At the tail of a robot's rocker arm, a swivel caster needs a level seat. The arm is an 8 mm mild steel plate on edge, in line with the swivel axis. Measured forward from that axis, its flat ledge runs from 41 to 68 mm, and a tongue rises 14 mm above the ledge from 48 to 68 mm. The caster's top plate is 70 mm square, lies level with the ledge and takes four M6 screws on a 52 mm square. Its wheel pushes up with as much as 260 N, 28 mm behind the axis, and to either side when it swivels. A 20 mm rubber buffer, 4 mm ahead of the axis and 14 mm above the ledge, must land on the seat at the end of the swing. 200 are needed a year, for dry indoor use.

The seat joins a mild steel arm, so I make it of S235 and weld it on. It is a laser-cut plate, 70 × 103 × 8 mm, that reaches from the arm's front shoulder to the caster plate's rear edge.

A slot 8.4 mm wide and 20 mm deep takes the arm's tongue. It places the seat before welding, and the tongue stands 6 mm above it, which gives room for a fillet weld on each side. Those welds resist the twist when the caster swings sideways.

The load lifts the seat off the ledge, so the seat bends from the end of its slot, where the welds begin: 260 N × 76 mm over a section of 61.6 × 8 mm gives 30 MPa, far below the 235 MPa at which S235 yields.

Eight millimetres also lets the M6 holes be tapped straight through, so no nuts are needed. The buffer meets a plain face, with 6 mm of travel before it touches.

The model, in CadQuery:

```python
"""Caster seat. Lies about the caster's swivel, on the arm's ledge, with the arm's tongue in its slot."""

import cadquery as cq

ARM_T = 8
ARM_TONGUE = (20, 14)
SEAT_Y, SEAT_SLOT = 162, ARM_T + 0.4  # the seat's front edge and its slot's width; SEAT_Y and CASTER_Y count rearward from the drive wheel's axle
CASTER_Y = 230
CASTER_PLATE = 70
CASTER_SCREWS = (52, 52)

front, back = SEAT_Y - CASTER_Y, CASTER_PLATE / 2

slot = (
    cq.Workplane("XY")
    .center(0, front)
    .rect(SEAT_SLOT, 2 * ARM_TONGUE[0])
    .extrude(ARM_T)
)
screws = cq.Workplane("XY").rarray(*CASTER_SCREWS, 2, 2).circle(6 / 2).extrude(ARM_T)

seat = (
    cq.Workplane("XY")
    .center(0, (front + back) / 2)
    .rect(CASTER_PLATE, back - front)
    .extrude(ARM_T)
    .edges("|Z")
    .fillet(6)
    .cut(slot)
    .cut(screws)
)

result = seat
```
